To change the handlebar height on a stepper, the user turns a ball-shaped knob and then pulls it. This part is the back of the ball; a separate front cap meets it in the plane through the ball's middle, from which distances run backward. The knob turns a steel hexagon, 17 mm across flats, that lies from 17 to 5 mm behind the plane, with about 3 N m, and slides 8 mm outward along it. It is fixed to a steel stem with an M6 thread, which comes out of the hexagon and ends 3 mm in front of the plane. A spring resists the pull with up to 16 N. A fixed 24 mm boss ends 19.5 mm behind the plane. We need 30,000 a year.

Splitting the ball lets both halves be moulded as thin shells; a solid ball would sink and cool slowly. I choose ABS, which looks good and can be welded to the cap. The ball is 46 mm across, a comfortable handful, with a 3 mm wall, and is cut flat 17 mm behind its middle, clear of the boss.

Inside, a round hub holds a hexagonal socket 12 mm deep. It is 17.6 mm across flats at the mouth and narrows slightly for draft, so it slides freely on the 17 mm hexagon. At its corners the hub still has about 2 mm of wall.

Plastic threads would wear under repeated pulling, so a metal M6 insert, 7 mm across and 8 mm long, is moulded in beyond the socket. The tower round it closes 2 mm past the insert, and the stem's end stays hidden.

CAD program (CadQuery, mm):

```python
"""Ball knob. The back half, moulded round its insert; its socket slides on the steel hexagon. z = 0 is the ball's middle, and z runs forward, towards the cap."""

import math

import cadquery as cq

ball_d, ball_y, ball_back = 46, -55, 17
upper_d = 40
lock_af = 17
lock_end = 30
insert_d = 7
insert_length = 8

socket_floor = lock_end + upper_d / 2 + ball_y

r, top = ball_d / 2, socket_floor + insert_length + 2


def ball_slice(radius, depth):
    """The part of a ball from z = -depth up to its middle."""
    slab = cq.Workplane("XY", origin=(0, 0, -depth)).box(
        2 * ball_d, 2 * ball_d, depth, centered=(True, True, False)
    )
    return cq.Workplane("XY").sphere(radius).intersect(slab)


core = (
    cq.Workplane("XZ")
    .polyline([
        (0, -ball_back + 1),
        (12.3, -ball_back + 1),
        (12, socket_floor + 3),
        (6.6, socket_floor + 3),
        (6.5, top),
        (0, top),
    ])
    .close()
    .revolve(360, (0, 0, 0), (0, 1, 0))
)

socket = (
    cq.Workplane("XY", origin=(0, 0, -ball_back))
    .polygon(6, (lock_af + 0.6) / math.cos(math.pi / 6))
    .extrude(ball_back + socket_floor, taper=0.6)
)

insert = (
    cq.Workplane("XY", origin=(0, 0, socket_floor))
    .circle(insert_d / 2)
    .extrude(insert_length)
)

result = (
    ball_slice(r, ball_back)
    .cut(ball_slice(r - 3, ball_back - 3))
    .union(core)
    .cut(socket)
    .cut(insert)
)
```
